Inside a robot's aluminium forearm, the drive for the last wrist axis has to get from a pulley at the elbow to the wrist. This part makes the link.

Measure from the elbow axis. The pulley's splined stub points forward and ends at 50 mm. The wrist's stub points back and ends at 708 mm. Both have module 0.5, 21 teeth, 20° pressure angle and 22 mm of toothed length; their tips taper to 9 mm. All round runs another rotating tube with a bore of 22.2 mm. Two bronze guide rings, 21.8 mm across and 10 mm long, are glued onto our part, each 6 mm from an end. While the part is being plugged in, they and the guides of the outer tubes keep its ends within 0.8 mm of the axis.

The torque peaks at 5.5 Nm either way, and the speed at 2,750 rpm. The forearm warms by up to 40 °C and lengthens more than steel. The wrist is plugged in by hand, without a view of the far end. We build 1,000 a year.

Whirling decides the section, not torque. A tube of 15.875 mm with a 3.2 mm wall, 702 mm long, whirls at (π/0.702)² × 5,120 × 0.00462 = 474 rad/s, or 4,500 rpm. That is well above 2,750. Torsion is only about 11 MPa at the thinnest wall.

The length covers both stubs over their full 22 mm. Behind each stub 0.5 mm stays free. The forearm grows about 0.3 mm more than the steel, so the tube just floats.

Each end is broached to fit the stubs. A broach cannot stop against solid metal, so there is a 5 mm wide undercut behind the teeth, 12.2 mm across. The mouth is chamfered to the same diameter and catches a stub that is 1.6 mm off centre. Without the guide rings the tube could lie 3.15 mm off centre in the outer one; with them it is 0.8 mm at most, which allows plugging in blind.

I use drawn 42CrMo4 tube, sawn to length. Only the ends are machined.

The part in build123d (millimetres):

```python
"""A6 shaft. z = 0 is its end at the pulley, 28 mm ahead of the elbow axis (A3); z points to the wrist."""

import math
from collections import namedtuple
from build123d import *

FOREARM_L = 1020
SPLINE_PLAY = 0.03
BACKLASH = 0.04  # of a mesh, in modules; each gear gives half
Spline = namedtuple("Spline", "module teeth length rear front")  # rear and front: the stubs' tips, ahead of A3 and behind the wrist centre
SPLINES = {"A4": Spline(0.8, 41, 14, -18, 244), "A5": Spline(0.8, 29, 18, 14, 276), "A6": Spline(0.5, 21, 22, 50, 312)}  # the inner one engages first
SPLINE_FLOAT = 0.5
UNDERCUT = 5
TUBES = {"A4": (38.1, 3.4), "A5": (28.575, 3.2), "A6": (15.875, 3.2)}  # connecting shafts: outside, wall


def polar(radius, angle):
    return radius * math.cos(math.radians(angle)), radius * math.sin(math.radians(angle))


def spaced(count, half_step=True):
    return [360 / count * (k + half_step / 2) for k in range(count)]


def flank(module, teeth):
    """(radius, half angle of the tooth) from root to tip of a 20 degree involute."""
    pitch = module * teeth / 2
    base = pitch * math.cos(math.radians(20))
    roll = lambda r: math.tan(a := math.acos(min(base / r, 1))) - a
    half = (math.pi - BACKLASH) * module / (4 * pitch) + roll(pitch)
    return [(r := pitch + module * h, half - roll(r)) for h in (-1.25, -0.65, -0.2, 0.4, 1)]


def spline_radii(spline):
    """Of the neck that the hob runs out in, and of the tips."""
    pitch = spline.module * spline.teeth / 2
    return round(pitch - 1.25 * spline.module - 0.1, 1), pitch + spline.module


def spline_hole(spline):
    """The corners of the broached hole."""
    side = [(r, half + SPLINE_PLAY / (2 * r)) for r, half in flank(spline.module, spline.teeth)]
    (r0, half0), (r1, half1) = side[-2:]
    side[-1] = (r1 + (r1 - r0) / 3, half1 + (half1 - half0) / 3)  # the flank runs on, to clear the tips
    return [polar(r, a + s * math.degrees(half)) for a in spaced(spline.teeth, False) for s in (-1, 1) for r, half in side[::-s]]


SHAFT_L = {axis: FOREARM_L - s.front - s.rear + 2 * s.length for axis, s in SPLINES.items()}


def tube_end(axis):
    """The radii of a tube's bore and of the undercut that the broach runs out in, and the depth of the undercut's far wall. The mouth is chamfered to the same radius."""
    (d, wall), spline = TUBES[axis], SPLINES[axis]
    return d / 2 - wall, round(spline_radii(spline)[1] + 0.5 * spline.module + 0.1, 1), spline.length + SPLINE_FLOAT


axis = "A6"

(bore, undercut, depth), length = tube_end(axis), SHAFT_L[axis]
half = [(TUBES[axis][0] / 2, 0), (undercut, 0), (bore, undercut - bore), (bore, depth - UNDERCUT), (undercut, depth - UNDERCUT), (undercut, depth), (bore, depth)]
with BuildPart() as part:
    with BuildSketch(Plane.XZ):
        Polygon(*half, *[(r, length - z) for r, z in half[::-1]], align=None)
    revolve(axis=Axis.Z)
    with BuildSketch(Plane.XY, Plane.XY.offset(length - depth + 1)):
        Polygon(*spline_hole(SPLINES[axis]), align=None)
    extrude(amount=depth - 1, mode=Mode.SUBTRACT)

result = part.part
```
